- Job: closes the front of a turtle-shaped swimming robot, as neck and head, over the linkage that moves its front flippers.
- Datum: on the hull's centre line, 348 behind the tip of the nose; x forward, z up, in mm.
- Meets a bulkhead at x = 98.5, where the hull is about 307 wide and 114 high. Six M3 threads face forward there: y = 0 at z ±52.7, and y = ±74 at z ±48.7.
- Outboard of y = ±86 the chassis reaches further forward, its edge falling from z ±48 at x = 98.5 to ±30 at x = 140.
- The shoulders pass out through both sides, between x = 145 and 160, and sweep from z = −31 to 25.
- The nose ends at x = 348 and must hold buoyancy foam.
- Floods with fresh water; air must escape. Handling loads only.
- One a year.

This is a thin, doubly curved shell made once, so it is printed in PLA and sealed with epoxy. It stands on its flat rear edge with the nose up.

The wall is 2.4 thick, since it carries only handling loads. The sides are cut back round the chassis with a gap of 0.3. Each shoulder gets an opening of 21.2 × 65 with corners of R8, which leaves about 3.5 above and 5.5 below the sweep, 5 ahead and 1 behind.

The screws run lengthwise into the bulkhead. Their heads sit in deep pockets inside ribs that flare into the wall, so nothing stands proud in the flow. Each head bears on 5 of plastic. The holes are drawn 4 and the pockets 6.6, because printing and the coat narrow them. A 3 mm hole crosses each of the two middle pockets: the upper one lets air out and the lower one drains. Both lie behind the neck, though, and inside, the head's crown rises 7 above the neck. With these two alone, a level head would trap about 9 cm³ of air between the neck and the foam, which begins at x = 280.5, and keep as much water when it is lifted out. Two more 3 mm holes therefore go through the wall at x = 248, y = 0, where the head is tallest, one at the top and one at the bottom. The closed nose forms its own mould for poured foam.

The part in build123d (millimetres):

```python
"""Head cover."""

import math
from bisect import bisect
from functools import cache
from build123d import *

BOTH = (1, -1)
ON_BASE = (Align.CENTER, Align.CENTER, Align.MIN)
FAR = 400
COVER_CLEAR, COVER_POCKET = 4, 6.6  # printing and the seal coat take up to 0.56 off, which leaves 3.4 and 6
BOSS_D = 10
PANEL_GAP = 0.3
HULL_ROWS = [(-250, 40, 4, 2.4), (-246, 44, 9, 2.4), (-237, 52, 14, 2.5), (-222, 64, 18, 2.6), (-190, 85, 25, 2.7), (-153, 109, 31, 2.8),
             (-107, 133, 38, 2.8), (-60, 152, 45, 2.7), (-15, 164, 51, 2.7), (32, 169, 57, 2.6), (68, 165, 59, 2.5), (100, 153, 57, 2.5),
             (128, 131, 53, 2.5), (152, 96, 48, 2.4), (175, 56, 43, 2.2), (198, 39, 40, 2), (221, 39, 42, 2), (248, 44, 47, 2),
             (276, 43, 46, 2), (304, 34, 37, 2), (327, 22, 24, 2), (341, 11, 12, 2), (346, 6, 6, 2), (348, 2, 2, 2)]
HULL_STATIONS = [-250, -248, -244, -237, -226, -210, *range(-190, 91, 20), *range(105, 211, 15), *range(230, 311, 20), 324, 334, 341, 345, 347, 348]
COVER_WALL = 2.4
BULKHEAD_X = 98.5
CHEEK_Y, CHEEK_X = 86, 140
CHEEK_LINE = [(BULKHEAD_X, 48), (118, 39), (CHEEK_X, 30)]
VENT_D, VENT_L, VENT_SINK, VENT_OUT = 3, 20, 4.7, 10.5
CROWN_X = 248  # where the head is tallest
SHELL_FLANGE = 5
SCREW_SINK = 4.3
HEAD_SCREW_YS = (-74, 0, 74)
SHOULDER_SLOT_X, SHOULDER_SLOT_W, SHOULDER_SLOT_Z, SHOULDER_SLOT_H, SHOULDER_SLOT_R = 154.5, 21.2, -4, 65, 8


def hull_size(x):
    """Half width, half height and fullness at x, on a smooth curve through the rows that never overshoots them."""
    rows = HULL_ROWS
    k = min(max(bisect([row[0] for row in rows], x) - 1, 0), len(rows) - 2)
    step = rows[k + 1][0] - rows[k][0]
    t = (x - rows[k][0]) / step

    def slope(i, column):
        rates = [(rows[j + 1][column] - rows[j][column]) / (rows[j + 1][0] - rows[j][0]) for j in (max(i - 1, 0), min(i, len(rows) - 2))]
        return 2 * rates[0] * rates[1] / sum(rates) if rates[0] * rates[1] > 0 else 0

    return [(1 + 2 * t) * (1 - t) ** 2 * rows[k][c] + t * (1 - t) ** 2 * step * slope(k, c)
            + t * t * (3 - 2 * t) * rows[k + 1][c] + t * t * (t - 1) * step * slope(k + 1, c) for c in (1, 2, 3)]


def deck_z(x, y):
    """Height of the hull's top above its middle plane."""
    width, height, fullness = hull_size(x)
    return height * (1 - (abs(y) / width) ** fullness) ** (1 / fullness)


def on_deck(x, y):
    """A place on the hull's top, with z square to the surface."""
    normal = ((deck_z(x - 3, y) - deck_z(x + 3, y)) / 6, (deck_z(x, y - 3) - deck_z(x, y + 3)) / 6, 1)
    return Plane((x, y, deck_z(x, y)), z_dir=normal).location


def hull_section(x, wall):
    """The hull's outline across x, or that of the room inside a wall."""
    width, height, fullness = hull_size(x)
    behind, ahead = hull_size(x - 1), hull_size(x + 1)
    width -= wall * math.hypot(1, (ahead[0] - behind[0]) / 2)
    height -= wall * math.hypot(1, (ahead[1] - behind[1]) / 2)
    turns = [k * math.pi / 16 for k in range(17)]
    reach = [(abs(math.cos(t)) ** fullness + abs(math.sin(t)) ** fullness) ** (-1 / fullness) for t in turns]
    halves = []
    for up in BOTH:
        points = [Vector(x, up * width * r * math.cos(t), up * height * r * round(math.sin(t), 9)) for t, r in zip(turns, reach)]
        rise = Vector(0, 0, up * height * math.pi / 16)
        halves.append(Edge.make_spline(points, [rise, -rise], parameters=list(range(17)), scale=False))
    return Wire(halves)


@cache
def hull(wall=0, start=-250, end=348):
    """The outer form from start to end, or the room inside a wall."""
    return Solid.make_loft([hull_section(x, wall) for x in HULL_STATIONS if start <= x <= end])


def outline(half, radii=()):
    """A sketch that is symmetrical about its x axis, from the corners of its upper half and their radii."""
    with BuildSketch() as shape:
        Polygon(*[(x, -y) for x, y in half], *half[::-1], align=None)
        for (x, y), radius in zip(half, radii):
            if radius:
                fillet([v for v in shape.vertices() if math.hypot(v.X - x, abs(v.Y) - y) < 0.01], radius)
    return shape.sketch


def cheek_profile(gap=0):
    """The chassis's cheek ahead of the bulkhead, seen from the side."""
    line = [(BULKHEAD_X - 20, 70), (BULKHEAD_X, 70), *[(x + gap * (x == CHEEK_X), z + gap) for x, z in CHEEK_LINE]]
    return outline(line, (0, 0, 8, 60, 9 + gap))


def facing(at, way):
    """A place whose z axis points that way."""
    return Plane(at, z_dir=way).location


HEAD_SEATS = [facing((BULKHEAD_X, y, up * round(deck_z(BULKHEAD_X + 2, y) - SCREW_SINK, 1)), (1, 0, 0)) for y in HEAD_SCREW_YS for up in BOTH]


def pocket_rib(seat):
    """The rib inside a cover that holds the pocket of a screw; it flares into the wall."""
    axis, outward = Plane(seat).z_dir, Vector(0, 0, math.copysign(1, seat.position.Z))
    with BuildPart() as rib:
        with BuildSketch(Plane(seat.position, x_dir=outward.cross(axis), z_dir=axis)):
            Trapezoid(2.5 * BOSS_D, BOSS_D, 45, rotation=180)
        extrude(amount=70)
    return rib.part


def pocket_vent(seat):
    """Where a hole crosses a screw's pocket, just under the cover's wall and clear of the screw's head: a vent above, a drain below."""
    axis, up = Plane(seat).z_dir, math.copysign(1, seat.position.Z)
    x, y, _ = seat.position + axis * VENT_OUT
    skin = Plane(on_deck(x, y))
    centre, across = skin.origin - skin.z_dir * VENT_SINK, skin.z_dir.cross(axis)
    return facing((centre.X, centre.Y, up * centre.Z), (across.X, across.Y, up * across.Z))


with BuildPart() as room:
    add(hull(COVER_WALL, 70, 341))
    add([pocket_rib(seat) for seat in HEAD_SEATS], mode=Mode.SUBTRACT)
with BuildPart() as chassis_side:
    extrude(Plane.XZ * cheek_profile(PANEL_GAP), FAR / 2, both=True)
    Box(FAR, 2 * (CHEEK_Y - PANEL_GAP), FAR, mode=Mode.SUBTRACT)
    with Locations((BULKHEAD_X - 50, 0, 0)):
        Box(100, FAR, FAR)
with BuildPart() as cover:
    add(hull(0, 50, 348))
    add(room.part, mode=Mode.SUBTRACT)
    add(chassis_side.part, mode=Mode.SUBTRACT)
    with BuildSketch(Plane.XZ):
        with Locations((SHOULDER_SLOT_X, SHOULDER_SLOT_Z)):
            RectangleRounded(SHOULDER_SLOT_W, SHOULDER_SLOT_H, SHOULDER_SLOT_R)
    extrude(amount=FAR / 2, both=True, mode=Mode.SUBTRACT)
    with Locations(*HEAD_SEATS):
        Cylinder(COVER_CLEAR / 2, 4 * SHELL_FLANGE, mode=Mode.SUBTRACT)
        with Locations((0, 0, SHELL_FLANGE)):
            Cylinder(COVER_POCKET / 2, 70, align=ON_BASE, mode=Mode.SUBTRACT)
    with Locations(*[pocket_vent(seat) for seat in HEAD_SEATS if seat.position.Y == 0]):
        Cylinder(VENT_D / 2, VENT_L, mode=Mode.SUBTRACT)
    # The head stands taller than the neck, so it has a vent and a drain of its own
    with Locations((CROWN_X, 0, 0)):
        Cylinder(VENT_D / 2, FAR, mode=Mode.SUBTRACT)

result = cover.part
```
